- Two equal pieces, edge to edge, protect the adhesive under a clear sealing sheet until a lab user applies it. This is one of those pieces.
- The sheet is 118 × 77.8 mm and 0.075 mm thick, with low-tack acrylic right up to its edges. Measured from one corner, the pair must cover all of it.
- The user bends the sheet at the join, pulls one piece off by hand at under 1 N, and holds the sheet by the other. The sheet is then laid down from one short end.
- All the adhesive must stay on the sheet.
- Stored dry at room temperature, thrown away after use.
- 2,000,000 a year. We can't apply coatings ourselves.

The join can run along the sheet or across it. Across the middle suits laying from a short end: the first piece bares that end, while the second is a dry grip at the other. It also makes the peel line 77.8 mm long where a lengthwise join would make it 118 mm. At 0.16 N per 25 mm of width, the steady pull is 0.5 N.

Each piece is therefore a rectangle of 59 × 77.8 mm, flush with the sheet's edges.

The material is white kraft paper, 0.08 mm thick, bought with a silicone coat. The adhesive bonds weakly to silicone, so it stays on the sheet. A steel-rule die cuts the piece, which needs no further work.

The part in build123d (millimetres):

```python
"""Release liner. The origin is at the middle of this piece; the sheet's corner is at X -29.5, Y -38.9, and the other piece lies 59 mm along X."""

from build123d import *

FILM_L, FILM_W = 118, 77.8
LINER_T = 0.08  # split across the middle: one half is a dry grip while the other is pulled off

with BuildPart() as liner:
    with BuildSketch():
        Rectangle(FILM_L / 2, FILM_W)
    extrude(amount=LINER_T)

result = liner.part
```
